Under the turning part of a welding robot, a pan closes the oil room of the turning gears and hangs everything above it on one bearing. Heights are from the floor, positions from the turning axis with x to the rear. The housing above joins at z 196 with nine M8 screws and two 8 mm dowels. The crossed roller bearing, 180 mm outside and 25 wide, lies from z 147 to 172. A ring of 218 mm clamps it from below with twelve M6 screws on a 196 mm circle. A fixed gear of 200 mm diameter lies just above z 195, and its hub, 138 mm across, passes through. A pinion bush, 42 mm × 11, sits at (104, 38) from z 181. A stop lever pivots at (124, 0) below z 169, swings 35° each way and must be caught there; at the peak torque of 1,100 N m a stop pin pushes it with 6.7 kN, along a line 164 mm from the turning axis. The bearing sees 2.5 kN m of tilt. Annual need: 1,200.

The pan must hold oil and keep a large bearing round under a tilting load, so it is a ductile iron sand casting with one core. The flange is 20 mm thick, and the screw heads sink 9 mm into it from below.

The bearing sits in a drafted collar, 210 mm across at its root, which leaves at least 14 mm of iron round the ring. The collar's face is machined at z 147.2, 0.2 mm short of the bearing's face. The clamping ring therefore bears on the bearing and not on the pan.

A recess down to z 192 keeps the casting clear of the gear's teeth, and a deeper sump lies inside it. The pinion bush has its own boss, bored from the joint face, with relief under the bearing's inner ring.

Two lugs stand beside the lever's pivot. Their flats are milled to the lever's flanks at 35°, so it lands on a face and not on an edge.

The part in FreeCAD (millimetres):

```python
"""Gear pan."""

import math

import FreeCAD as App
import Part
from FreeCAD import Vector


def polar(r, angle, about=(0, 0)):
    return about[0] + r * math.cos(math.radians(angle)), about[1] + r * math.sin(math.radians(angle))


def ring(r, count, first=0):
    return [polar(r, first + 360 * k / count) for k in range(count)]


DRAFT = math.tan(math.radians(1.5))
STOCK = 2.5  # on cast faces that are machined
REAM = 0.15  # what a reamer takes off the drilled hole
LEAD = 0.5  # lead-in chamfer of seats and shaft ends
K5 = 0.01
NIP = 0.2
PITCHES = {3: 0.5, 4: 0.7, 5: 0.8, 6: 1, 8: 1.25, 10: 1.5, 12: 1.75}  # ISO 261
CLEAR = {3: 3.4, 4: 4.5, 5: 5.5, 6: 6.6, 8: 9, 10: 11}  # ISO 273
HEADS = {3: 5.5, 4: 7, 5: 8.5, 6: 10, 8: 13, 10: 16}  # ISO 4762
BEARINGS = {"RB12025": (120, 180, 25)}
SEATS = {code: d - K5 for code, (_, d, _) in BEARINGS.items()}  # N7
MOTOR_PINION, FIRST_WHEEL = (1, 11, 0.4), (1, 165, -0.4)  # axes 1 to 3: 15 x 8.25 = 123.75
MAIN_PINION, MAIN_WHEEL = (2, 12, 0.4), (2, 99, -0.4)
BACKLASH = 0.05
MAIN_PLAY = 0.01


def centres(a, b, play):
    return a[0] * (a[1] + b[1]) / 2 - (2 * BACKLASH * a[0] - play) / 2 / math.tan(math.radians(20))


RACE_Z = 147
SEAT_W = 69
BUSH_D = 42
ECCENTRIC = 0.3
RELIEF_D = 28
LIFT = 112
TURN_WAY, TURN_MOTOR_WAY = 20, -86
TURN_PINION_AT = polar(centres(MAIN_PINION, MAIN_WHEEL, MAIN_PLAY), TURN_WAY)
TURN_MOTOR_AT = polar(centres(MOTOR_PINION, FIRST_WHEEL, MAIN_PLAY), TURN_MOTOR_WAY, TURN_PINION_AT)
PAN_Z = 176
PAN_TOP = 196
COLLAR_D = 210
RING_SCREWS = ring(98, 12, 15)
BODY_PLAN = [(-128, -52, 20), (-84, -104, 20), (*TURN_MOTOR_AT, 68), (*TURN_PINION_AT, 94), (-84, 104, 20), (-128, 52, 20)]
PAN_FOOT = [(-112, -46, 20), (-76, -96, 20), (*TURN_MOTOR_AT, 59), (*TURN_PINION_AT, 85), (-76, 96, 20), (-112, 46, 20)]
SIDE_LUG = [(28, -120, 10), (72, -120, 10), (72, -100, 10), (28, -100, 10)]
EAR_WAYS = (-8, 52)
PAN_EARS = [polar(98, a, TURN_PINION_AT) for a in EAR_WAYS]
PAN_SCREWS = [(-126, -48), (-126, 48), (-76, -106), (-76, 106), (50, -118), (30, 119), (148, -88), *PAN_EARS]
PAN_DOWELS = [(-106, -76), (118, -106)]
STOP_PIVOT, STOP_ARM, STOP_ARM_T, STOP_PAD_Z, STOP_ARM_Z, STOP_SWING = (124, 0), [(0, 0, 14), (73, 0, 8)], 12, 168, 153, 35  # its swing lets axis 1 reach 172 degrees
STOP_FLANK = STOP_SWING + math.degrees(math.acos((STOP_ARM[0][2] - STOP_ARM[1][2]) / STOP_ARM[1][0]))
STOP_LUG_R = 16


def on_flank(along, beyond, s):
    """A point beside the stop arm's flank, when it has swung to the side s."""
    return polar(along, s * (STOP_FLANK - 90), polar(STOP_ARM[0][2] + beyond, s * STOP_FLANK, STOP_PIVOT))


STOP_LUGS = [on_flank(50, STOP_LUG_R - 4, s) for s in (-1, 1)]


def outline(circles, z, grow=0):
    """The closed line at height z round circles (x, y, radius) that follow each other anticlockwise."""
    if len(circles) == 1:
        x, y, r = circles[0]
        return Part.Wire(Part.makeCircle(r + grow, Vector(x, y, z)))
    pairs = list(zip(circles, circles[1:] + circles[:1]))
    ways = [math.degrees(math.atan2(b[1] - a[1], b[0] - a[0]) - math.acos((a[2] - b[2]) / math.dist(a[:2], b[:2]))) for a, b in pairs]
    edges = []
    for k, (a, b) in enumerate(pairs):
        turn = (ways[k] - ways[k - 1]) % 360
        arc = [Vector(*polar(a[2] + grow, ways[k - 1] + turn * f, a), z) for f in (0, 0.5, 1)]
        end = Vector(*polar(b[2] + grow, ways[k], b), z)
        edges.append(Part.Arc(*arc).toShape())
        edges.append(Part.LineSegment(arc[2], end).toShape())
    return Part.Wire(edges)


def lofted(sections):
    """A solid through sections (height, circles, grow)."""
    return Part.makeLoft([outline(circles, h, grow) for h, circles, grow in sections], True, True)


def slab(circles, start, end, edge=0, seam=0):
    """A cast block on an outline, drafted from start to end, its far edge rounded; seam: the direction of a round block's seam."""
    small = -DRAFT * abs(end - start)
    block = lofted(sorted([(start, circles, 0), (end, circles, small)], key=lambda s: s[0]))
    if edge:
        block = block.makeFillet(edge, [e for e in block.Edges if abs(e.CenterOfMass.z - end) < 1e-4])
    if seam:
        block = block.rotated(Vector(circles[0][0], circles[0][1], 0), Vector(0, 0, 1), seam)
    return block


def sunk(z, up, points, profile, seam=90):
    """Tools for a hole with the profile (radius, depth) at each point of a face at height z that looks up (1) or down (-1)."""
    line = [(0, profile[0][1]), *profile]
    if profile[-1][0]:
        line.append((0, profile[-1][1]))
    corners = [Vector(r, 0, -up * depth) for r, depth in line]
    tool = Part.Face(Part.makePolygon(corners + corners[:1])).revolve(Vector(0, 0, 0), Vector(0, 0, 1), 360)
    tool = tool.rotated(Vector(0, 0, 0), Vector(0, 0, 1), seam)
    return [tool.translated(Vector(x, y, z)) for x, y in points]


def drilled(z, up, points, d, depth, over=1):
    return sunk(z, up, points, [(d / 2, -over), (d / 2, depth), (0, depth + 0.18 * d)])


def tapped(z, up, points, d, depth, over=1):
    """A thread at its major diameter; the core runs on below it."""
    pitch = PITCHES[d]
    core, deep = d - pitch, depth + 2 * pitch
    return sunk(z, up, points, [(d / 2, -over), (d / 2, depth), (core / 2, depth), (core / 2, deep), (0, deep + 0.18 * core)])


def reamed(z, up, points, d, depth, over=1):
    """H7 to the depth, with a lead-in."""
    pilot = d - REAM
    return sunk(z, up, points, [(d / 2 + 0.3, -over), (d / 2 + 0.3, 0), (d / 2, 0.3), (d / 2, depth),
                                (pilot / 2, depth), (pilot / 2, depth + 1), (0, depth + 1 + 0.18 * pilot)])


def bored(z, up, points, d, depth, fit=True, over=1, seam=90):
    """A flat-bottomed bore; a fit has a lead-in and is H7, or as SEATS says for a bearing."""
    mouth = [(d / 2 + LEAD, 0), (d / 2, LEAD)] if fit else [(d / 2, -over)]
    return sunk(z, up, points, [*mouth, (d / 2, depth)], seam)


def screw_holes(z, up, points, size, depth, sink, over=1):
    """Clearance holes, counterbored by sink for socket heads."""
    return [*bored(z, up, points, HEADS[size] + 2, sink, fit=False, over=over),
            *drilled(z - up * sink, up, points, CLEAR[size], depth - sink + 1)]


def pan_outside():
    pan = lofted([(PAN_Z, PAN_FOOT, 0), (PAN_Z + 13, BODY_PLAN, -0.3), (PAN_TOP + STOCK, BODY_PLAN, 0)])
    blocks = [slab(SIDE_LUG, PAN_TOP + STOCK, PAN_Z - 8, edge=3)]
    for (x, y), way in zip(PAN_EARS, EAR_WAYS):
        blocks.append(slab([(x, y, 12)], PAN_TOP + STOCK, PAN_Z + 1, edge=2, seam=way + 180))
    blocks.append(slab([(0, 0, COLLAR_D / 2)], PAN_Z + 2, RACE_Z + NIP - STOCK))
    blocks.append(slab([(*TURN_PINION_AT, 29)], PAN_Z + 2, PAN_Z - 6, edge=3))
    blocks.append(slab([(*STOP_PIVOT, 24), *((*p, STOP_LUG_R + 3) for p in STOP_LUGS)], PAN_Z + 2, STOP_PAD_Z, edge=2))
    for (x, y), s in zip(STOP_LUGS, (-1, 1)):
        blocks.append(slab([(x, y, STOP_LUG_R)], STOP_PAD_Z + 1, STOP_ARM_Z - 1, edge=2, seam=s * STOP_FLANK + 180))
    for block in blocks:
        pan = pan.fuse(block)
    return pan.removeSplitter()


def pan_room():
    """The passage for the fixed gear's hub, a recess under its teeth, and a sump."""
    return [
        Part.makeCone(78.5, 80.5, PAN_TOP + STOCK - (RACE_Z - 30), Vector(0, 0, RACE_Z - 30)),
        slab([(0, 0, 105.5)], PAN_TOP + STOCK, PAN_TOP - 4, edge=2, seam=TURN_WAY),
        slab([(-9, 0, 93), (-22, 0, 82)], PAN_TOP + STOCK, PAN_TOP - 10, edge=2),
    ]


def bush_at(pinion):
    """The middle of a pinion shaft's eccentric bushes lies to one side of the line of centres."""
    turn = math.degrees(math.atan2(pinion[1], pinion[0])) + 90
    return polar(-ECCENTRIC, turn, pinion)


def pinion_seat(z, at, depth):
    """The seat of an eccentric bush, relieved under its bearing's inner ring."""
    centre = [bush_at(at)]
    return [*bored(z, 1, centre, BUSH_D, depth, seam=TURN_WAY + 180),
            *bored(z - depth, 1, centre, RELIEF_D, 2, fit=False, over=0)]


collar = RACE_Z + NIP
tools = [Part.makeCylinder(200, STOCK + 1, Vector(25, 0, PAN_TOP))]
tools += pan_room()
tools += pinion_seat(PAN_TOP, TURN_PINION_AT, PAN_TOP - SEAT_W - LIFT)
tools += reamed(PAN_TOP, 1, PAN_DOWELS, 8, 10)
tools.append(Part.makeCylinder(COLLAR_D / 2 + 2, STOCK + 1, Vector(0, 0, collar - STOCK - 1)))
tools += bored(collar, -1, [(0, 0)], SEATS["RB12025"], BEARINGS["RB12025"][2] - NIP)
tools += tapped(collar, -1, RING_SCREWS, 6, 14)
tools += screw_holes(PAN_Z, -1, PAN_SCREWS, 8, PAN_TOP - PAN_Z, sink=9, over=9)
tools += bored(STOP_PAD_Z, -1, [STOP_PIVOT], 26, 1, fit=False)
tools += tapped(STOP_PAD_Z + 1, -1, [STOP_PIVOT], 10, 18.5)
for s in (-1, 1):  # the lugs' flats
    flat = outline([(*on_flank(along, -8, s), 8) for along in (36, 64)], STOP_ARM_Z - 1)
    tools.append(Part.Face(flat).extrude(Vector(0, 0, STOP_ARM_T + 3)))

pan = pan_outside()
for tool in tools:
    pan = pan.cut(tool)

result = pan.removeSplitter()
Part.show(result)
```
